Inside a small servo, a flat lead of three 1 mm cores has to turn from level to straight down and leave through a 3.5 mm bore, and a tug on it mustn't reach the solder joints. This piece guides and holds it there. From the bore's axis, at the cover's inner floor, a 1.2 mm high wall encloses a space from x −5.5 to 2.7 mm and 5.4 mm wide. A circuit board closes down to 3.2 mm above the floor, and the lead arrives under it from the −x side. Gear grease may reach the place. 30,000 a year.

The board closes the space anyway, so I let it do the clamping. The piece is rubber, 3.6 tall in a 3.2 gap, so the closing case squeezes it by 0.4. NBR stands the grease.

A groove 3.1 wide keeps the three cores side by side. Its saddle is at 2.45, which leaves 0.75 under the board for cores of 1.0, so they are pinched as well, and cemented there. From the saddle the cores turn down over a quarter round of 2.45 radius, without a sharp edge, into a slot over the bore.

The groove is open to the top and to the −x end, so the mould needs no side action. The outline, 8.4 × 5.6, is 0.1 larger than its seat on each side and stays put while the lead is threaded. A chamfer round the foot helps it in.

CAD program (build123d, mm):

```python
"""Grommet."""

from build123d import *

SKIN = 0.8
DECK_T = 1
LEAD_IN = 0.2
LOW_DECK = 10
UNDER_DECK = LOW_DECK - DECK_T
POT_H = 4
BOARD_T = 1
BOARD_Z = UNDER_DECK - POT_H - BOARD_T
GROMMET_X, GROMMET_W, GROMMET_R, GROMMET_SQUEEZE = (-5.6, 2.8), 5.6, 1.2, 0.4
GROMMET_H = BOARD_Z - SKIN + GROMMET_SQUEEZE
GROOVE_W = 3.1
GROOVE_GAP = 0.75


def grommet_plan(grow=0):
    with BuildSketch() as plan:
        with Locations((sum(GROMMET_X) / 2, 0)):
            RectangleRounded(GROMMET_X[1] - GROMMET_X[0] + 2 * grow, GROMMET_W + 2 * grow, GROMMET_R + grow)
    return plan.sketch


saddle = BOARD_Z - SKIN - GROOVE_GAP
with BuildPart() as grommet:
    extrude(grommet_plan(), amount=GROMMET_H)
    chamfer(grommet.edges().group_by(Axis.Z)[0], 1.5 * LEAD_IN)
    # Slot over the bore, saddle, and the groove that the board closes
    with BuildSketch(Plane.XZ):
        with BuildLine():
            crest = (-GROOVE_GAP / 2 - saddle, saddle)
            Polyline(crest, (GROMMET_X[0], saddle), (GROMMET_X[0], GROMMET_H), (GROOVE_GAP / 2, GROMMET_H), (GROOVE_GAP / 2, 0), (-GROOVE_GAP / 2, 0))
            TangentArc((-GROOVE_GAP / 2, 0), crest, tangent=(0, 1))
        make_face()
    extrude(amount=GROOVE_W / 2, both=True, mode=Mode.SUBTRACT)

result = grommet.part
```
